A small drone has round carbon arms, 5.5 mm in diameter, and each arm needs a collar at two places so that the clamps there can't let it twist. Each clamp is a split socket, hexagonal, 7.4 mm across flats and 15 mm deep, closed by one M2 screw; the tube runs on through the inner one and ends at the floor of the outer one. The collars on one arm must line up with each other, because they set the rotor's axis upright. A knock of 20 N at the rotor, 168 mm beyond the inner socket's mouth, bends the joint there with 3.4 N m. It is used indoors and dry, and every gram on the arm counts. We need 16 a year.

The collar turns a round tube into one that a clamp can index, and it spreads the clamp's squeeze over the thin carbon.

- **Outside:** a hexagon of 7.2 mm across flats, 15 mm long. It fills the socket's depth and slides in with 0.1 mm a side before the screw closes it.
- **Bore:** 5.6 mm, which leaves 0.05 mm a side on the tube for thin epoxy. The wall is 0.8 mm at the flats.
- **Glue:** the collar is slid on dry and aligned by a flat, and then the epoxy is wicked in. A 0.3 mm chamfer at both ends of the bore holds the drop and eases the collar over the tube's end.

I sinter it in PA12, which is light and gives a little under the clamp. Sintered bores come out small, so this one is drilled to size, with the piece held by its flats.

The model, in build123d:

```python
"""Ferrule. Drilled to size, and slid to its place on the arm dry; thin epoxy is then wicked in at its chamfers. Its flats clock the clamp that grips it."""

from build123d import *

SOCKET_DEPTH = 15
FERRULE_FLATS = 7.2
FERRULE_BORE = 5.6
FERRULE_LEAD_IN = 0.3

with BuildPart() as ferrule:
    with BuildSketch():
        RegularPolygon(FERRULE_FLATS / 2, 6, major_radius=False, rotation=90)
        Circle(FERRULE_BORE / 2, mode=Mode.SUBTRACT)
    extrude(amount=SOCKET_DEPTH)
    chamfer(ferrule.edges().filter_by(GeomType.CIRCLE), FERRULE_LEAD_IN)

result = ferrule.part
```
